The front left arm of a folding drone is a plastic channel, open below, that carries 11 N of rotor thrust 180 mm from its hinge as well as twisting from landings; this part closes the channel over the motor's wires. Measured along the arm from the hinge, the channel's underside is 11.1 mm wide at 28 mm, 10.5 mm at 137.5 mm, 13.3 mm at 147.5 mm, 19.2 mm at 157.5 mm and 26.8 mm at 168 mm; it rises 1.5 mm between 28 and 157.5 mm, then runs level to a round motor seat, 33.6 mm across and centred at 179.5 mm. The leg's lid, as wide as the seat and 2.4 mm thick, is screwed under it. The arm is 16.4 mm deep at 28 mm, its rims are about 1.5 mm wide, and it has pilot holes for 2 mm countersunk screws at 37 mm, 2.2 mm toward the nose, and at 153.5 mm in the middle; outdoors, 3,000 a year.

An open channel twists easily. Bonding a lid along both rims makes a closed tube, some fifty times stiffer in torsion for the same walls. The lid is therefore structure, and I mould it in PA6-GF30.

It follows the channel's outline from 28 mm to the motor seat, where it ends in an arc 0.15 mm clear of the leg's lid. It is 1.7 mm thick. In flight it is the arm's tension side: at the first screw, 11 N × 142 mm over a depth of about 16 mm gives 98 N. Over the 13 mm² left beside the countersink that is about 7.5 MPa. The bond sees about 11 / 16 = 0.7 N per mm of length, shared by two rims.

Two countersunk screws clamp the joint while the adhesive cures. Their heads sink 0.3 mm below the surface. The outer edges are rounded and lean in by 0.4 mm, which also frees the part from a straight-pull mould.

CAD program (build123d, mm):

```python
"""Front left channel cover."""

import math
from functools import cache
from build123d import *

def sin(angle):
    return math.sin(math.radians(angle))


def cos(angle):
    return math.cos(math.radians(angle))


def tan(angle):
    return math.tan(math.radians(angle))


def oblong(x0, x1, y0, y1, radius=0):
    (x0, x1), (y0, y1) = sorted((x0, x1)), sorted((y0, y1))
    return [(x0, y0, radius), (x1, y0, radius), (x1, y1, radius), (x0, y1, radius)]


RIGHT = 1
CLEAR_D = 2.3
FRONT_HINGE, FRONT_LEAN, REAR_HINGE = (-64, 41.5, 100.2), 8, (56, 37, 44.5)
FRONT_SEAT, FRONT_CANT = (-154, 196.3, 85.8), (tan(5.5), tan(11), 1)
REAR_SEAT, REAR_CANT = (155.4, 174.7, 50.7), (0, tan(8.5), 1)
SEAT_D = 33.6
SEAT_PARTING = -12.6
SEAT_LOW = -13.2
FRONT_BEAM = [(28, 5.8, -7.8, 8.6), (60, 5.5, -8, 8.2), (None, 5.3, -5.8, 6.4)]  # along, half width, bottom, top; the last row is where the flare starts. Only the first row's bottom is used: from there the underside runs straight to the height of the seat's lower edge
REAR_BEAM = [(28, 5.8, -4.4, 10.4), (60, 5.5, -0.4, 13.8), (None, 5.3, 10.2, 22.2)]
FLARE = 42
CHANNEL_COVER_T = 1.7
SUNK_HEAD = (3.8, 0.9)  # head of the countersunk screws in plastic
CUT = Mode.SUBTRACT
SIDE = Plane.XZ  # sketches in x and z; the normal is -y
FRONT = Plane.YZ  # sketches in y and z; the normal is +x


def legs_of(corners):
    """For each corner: its point, the ways to its neighbours, and how far its rounding reaches along them."""
    points = [Vector(c[0], c[1]) for c in corners]
    for k, point in enumerate(points):
        back, on = points[k - 1] - point, points[(k + 1) % len(points)] - point
        reach = corners[k][2] if len(corners[k]) > 2 else 0
        yield point, back.normalized(), on.normalized(), min(reach, 0.48 * back.length, 0.48 * on.length)


def inset(corners, distance):
    """The outline moved inward all round (outward if negative)."""
    turn = math.copysign(1, sum(a[0] * b[1] - b[0] * a[1] for a, b in zip(corners, [*corners[1:], corners[0]])))
    moved = []
    for point, back, on, reach in legs_of(corners):
        first, second = Vector(back.Y, -back.X) * turn, Vector(-on.Y, on.X) * turn
        shift = (first + second) * (distance / (1 + first.dot(second)))
        moved.append((point.X + shift.X, point.Y + shift.Y, reach and max(reach - shift.dot(on), 0.25)))
    return moved


def outline(corners, plane=Plane.XY):
    """A closed wire through corners (u, v, reach), each rounded by an arc that reaches so far along both sides."""
    edges, ends = [], []
    for point, back, on, reach in legs_of(corners):
        start, end = point + back * reach, point + on * reach
        ends.append((start, end))
        middle = (start + end) / 2
        share = (back - on).length / 2
        edges.append(reach and Edge.make_three_point_arc(start, middle + (point - middle) * (share / (1 + share)), end))
    lines = [Edge.make_line(a[1], b[0]) for a, b in zip(ends, [*ends[1:], ends[0]])]
    return plane * Wire([edge for two in zip(edges, lines) for edge in two if edge])


def face(corners, plane=Plane.XY):
    return Face(outline(corners, plane))


def stack(levels, plane=Plane.XY):
    """A ruled solid through (height, corners) levels."""
    return Solid.make_loft([outline(corners, plane.offset(height)) for height, corners in levels], ruled=True)


def slab(corners, start, end, draft=0, plane=Plane.XY):
    """A prism that has the outline at start and narrows toward end by the draft."""
    if not draft:
        return Solid.extrude(face(corners, plane.offset(start)), plane.z_dir * (end - start))
    return stack([(start, corners), (end, inset(corners, abs(end - start) * tan(draft)))], plane)


def block(x0, x1, y0, y1, z0, z1, plane=Plane.XY):
    return slab(oblong(x0, x1, y0, y1), z0, z1, plane=plane)


def peg(d, start, end, at=(0, 0), draft=0, plane=Plane.XY):
    """A round boss or hole of diameter d at start, narrowing toward end by the draft."""
    base = Plane(plane.from_local_coords((at[0], at[1], start)), plane.x_dir, plane.z_dir * math.copysign(1, end - start))
    length = abs(end - start)
    return Solid.make_cone(d / 2, d / 2 - length * tan(draft), length, base) if draft else Solid.make_cylinder(d / 2, length, base)


def turned(profile, plane=Plane.XY):
    """A solid of revolution from (radius, height) corners about the plane's normal."""
    return plane * Solid.revolve(face(profile, SIDE), 360, Axis.Z)


def countersunk(plane, top_d, depth=4, d=CLEAR_D):
    """A screw's hole against the plane's normal, with a 90 degree seat that is top_d across at the plane."""
    return turned([(0, 1), (top_d / 2, 1), (top_d / 2, 0), (d / 2, (d - top_d) / 2), (d / 2, -depth), (0, -depth)], plane)


def spot(plane, x, y, z=0, flip=False):
    """A plane parallel to another, at a place in it."""
    return Plane(plane.from_local_coords((x, y, z)), plane.x_dir, -plane.z_dir if flip else plane.z_dir)


def finished(builder):
    """The builder's one solid."""
    (solid,) = builder.part.solids()
    return solid


def hinge_plane(front, side):
    """The middle of a folding hinge; its normal is the axis."""
    x, y, z = FRONT_HINGE if front else REAR_HINGE
    lean = FRONT_LEAN if front else 0
    return Plane((x, side * y, z), (cos(lean), 0, sin(lean)), (-sin(lean), 0, cos(lean)))


def arm_plane(front, side=RIGHT):
    """An open arm's own axes at its hinge: x toward the motor, z along the motor's shaft."""
    seat, cant = (FRONT_SEAT, FRONT_CANT) if front else (REAR_SEAT, REAR_CANT)
    origin, up = hinge_plane(front, side).origin, Vector(cant[0], side * cant[1], cant[2]).normalized()
    reach = Vector(seat[0], side * seat[1], seat[2]) - origin
    return Plane(origin, reach - up * reach.dot(up), up)


def seat_plane(front, side=RIGHT):
    seat, arm = FRONT_SEAT if front else REAR_SEAT, arm_plane(front, side)
    return Plane((seat[0], side * seat[1], seat[2]), arm.x_dir, arm.z_dir)


def arm_heading(front):
    """The open right arm's angle about its hinge."""
    way = hinge_plane(front, RIGHT).to_local_coords(seat_plane(front).origin)
    return math.degrees(math.atan2(way.Y, way.X))


def hub_plane(front, side=RIGHT):
    """The hinge's plane, with x along the open arm."""
    return hinge_plane(front, side).location * Rot(0, 0, side * arm_heading(front))


def within(plane, location):
    """A location as a plane in another plane's coordinates."""
    return Plane(plane.location.inverse() * location)


@cache
def arm_layout(front):
    """In the right arm's own axes: its hub, its seat, and its rows (along, half width, bottom, parting, top)."""
    arm = arm_plane(front)
    hub, seat = within(arm, hub_plane(front)), within(arm, seat_plane(front).location)
    length, high = seat.origin.X, seat.origin.Z
    (x0, w0, low0, top0), (x1, w1, _, top1), (_, w2, _, top2) = FRONT_BEAM if front else REAR_BEAM
    x2, end = length - FLARE, length - 22
    parting = lambda x: (high + SEAT_PARTING) * min(max((x - 10) / (end - 10), 0), 1)
    bottom = lambda x: low0 + (high + SEAT_LOW - low0) * min((x - x0) / (end - x0), 1)
    lean = -hub.z_dir.X / hub.z_dir.Z
    rows = [(0, 4, -3, 3), (7, 6.4, 7 * lean - 6.9, 7 * lean + 6.4), (21, 6.4, 21 * lean - 6.9, 21 * lean + 6.9), (x0, w0, low0, top0), (x1, w1, bottom(x1), top1),
            (x2, w2, bottom(x2), top2), (x2 + 10, w2 + 1.4, bottom(x2 + 10), top2 + 0.6), (end, 9.6, bottom(end), high - 1.8), (length - 6.5, 15.2, bottom(end), high - 1.2)]
    return hub, seat, [(x, wide, low, parting(x), top) for x, wide, low, top in rows]


def inward(front):
    """The side of the right arm that folds toward the body; the wires lie on it."""
    return -1 if front else 1


def channel_screws(front):
    """Two screws of the channel cover, where they meet the beam's bottom; they clamp its bond while it cures."""
    rows = arm_layout(front)[2]
    a, b = rows[3], rows[-2]
    return [(x, y, a[2] + (b[2] - a[2]) * (x - a[0]) / (b[0] - a[0])) for x, y in ((a[0] + 9, -2.2 * inward(front)), (b[0] - 4, 0))]


def cover_screw_seats(front):
    return [spot(Plane.XY, x, y, z - CHANNEL_COVER_T + 0.3, True) for x, y, z in channel_screws(front)]


@cache
def right_channel_cover(front):
    _, seat, rows = arm_layout(front)
    levels = []
    for x, wide, low, parting, _ in rows[3:]:
        wide -= (parting - low) * tan(2)
        levels.append((x, [(wide, low), (-wide, low), (0.4 - wide, low - CHANNEL_COVER_T, 0.7), (wide - 0.4, low - CHANNEL_COVER_T, 0.7)]))
    with BuildPart() as cover:
        add(stack(levels, FRONT))
        add(peg(SEAT_D + 0.3, -30, 0, plane=seat), mode=CUT)
        add(block(seat.origin.X - 11.5, 220, -30, 30, -30, 30), mode=CUT)
        if not front:
            x, _, low, _, _ = rows[5]
            add(slab(oblong(x - 10, x - 1, -3, 3, 2), low - CHANNEL_COVER_T + 0.2, low - CHANNEL_COVER_T - 2.3, 10))  # rest pad
        add([countersunk(place, SUNK_HEAD[0]) for place in cover_screw_seats(front)], mode=CUT)
    return finished(cover)


shape = right_channel_cover(True)

result = shape.mirror(Plane.XZ)
```
